Subject: the bolt on which our garden shears turn, one per pair, 50,000 a year.

Starting at the front bearing face and going back: the moving arm and its blade, together 7.5 mm thick, turn on the bolt in 8.5 mm bores. Next comes the fixed arm, 4.5 mm thick and tapped M8 x 1 with a 9 mm countersunk mouth, then a 1.6 mm washer and a 4 mm thin nut that jams the bolt in that arm. The front spot face is 13 mm across.

The joint carries 1300 N across the axis. The owner must be able to set the end play, about 0.02 mm, with an ordinary key from the nut's side; the front should be smooth to the hand. Rain and sap get in, with only a film of oil against them.

Rain reaches the running fit, and a plated layer there would wear through or spoil the clearance. So the bolt is 420 stainless, cold headed, thread rolled, hardened to 32 HRC and ground on the shoulder.

The shoulder is 8.46 mm, giving 0.04 mm of play in the bores. It is 7 mm long, half a millimetre short of the 7.5 mm stack, so it never lands on the fixed arm. Turning the thread therefore sets the end play, and the nut locks it.

A 3 mm hexagon socket, 3 mm deep, sits in the tip where the key can reach it with the nut in place. At 18.5 mm under the head, the tip stands about 0.9 mm beyond the nut.

The head is a low dome, 12 mm across and 3 mm high, with no slot to catch sap or skin. Every diameter falls toward the tip, as heading wants.

The part in FreeCAD (millimetres):

```python
"""Pivot bolt. The head bears on z = 0."""

import math

import FreeCAD as App
import Part
from FreeCAD import Vector

BOLT_HEAD = [(6, 0), (6, 1.5, 1), (4.6, 2.8, 2), (3.7, 3), (3.1, 2.8), (0, 2.8)]  # (radius, height): a dome with a dished middle
SHOULDER_D = 8.46
SHOULDER_L = 7
THREAD_D = 8
THREAD_CHAMFER = 0.6
BOLT_L = 18.5
SOCKET_AF, SOCKET_DEPTH = 3, 3  # in the bolt's tip, for an ISO 2936 key


def rounded(corners):
    """The face inside an outline."""
    points = [Vector(c[0], 0, c[1]) for c in corners]
    bends = []  # each corner's point, or the start, middle and end of its arc
    for i, corner in enumerate(corners):
        p = points[i]
        if len(corner) < 3:
            bends.append((p,))
            continue
        radius = corner[2]
        u = (points[i - 1] - p).normalize()
        v = (points[(i + 1) % len(points)] - p).normalize()
        half = u.getAngle(v) / 2
        start = p + u * (radius / math.tan(half))
        middle = p + (u + v).normalize() * (radius / math.sin(half) - radius)
        end = p + v * (radius / math.tan(half))
        bends.append((start, middle, end))
    edges = []
    for i, bend in enumerate(bends):
        edges.append(Part.LineSegment(bends[i - 1][-1], bend[0]).toShape())
        if len(bend) == 3:
            edges.append(Part.Arc(*bend).toShape())
    return Part.Face(Part.Wire(edges))


def turned(profile):
    """The round body of an outline in (radius, z)."""
    return rounded(profile).revolve(Vector(0, 0, 0), Vector(0, 0, 1), 360)


shoulder = [(SHOULDER_D / 2, -SHOULDER_L), (SHOULDER_D / 2, 0)]
thread = [
    (0, -BOLT_L),
    (THREAD_D / 2 - THREAD_CHAMFER, -BOLT_L),
    (THREAD_D / 2, -BOLT_L + THREAD_CHAMFER),
    (THREAD_D / 2, -SHOULDER_L),
]

socket_r = SOCKET_AF / 2 / math.cos(math.pi / 6)
hexagon = [
    Vector(socket_r * math.cos(i * math.pi / 3), socket_r * math.sin(i * math.pi / 3), -BOLT_L)
    for i in range(6)
]
socket = Part.Face(Part.makePolygon(hexagon + hexagon[:1])).extrude(Vector(0, 0, SOCKET_DEPTH))

bolt = turned(thread + shoulder + BOLT_HEAD).cut(socket)

result = bolt
Part.show(result)
```
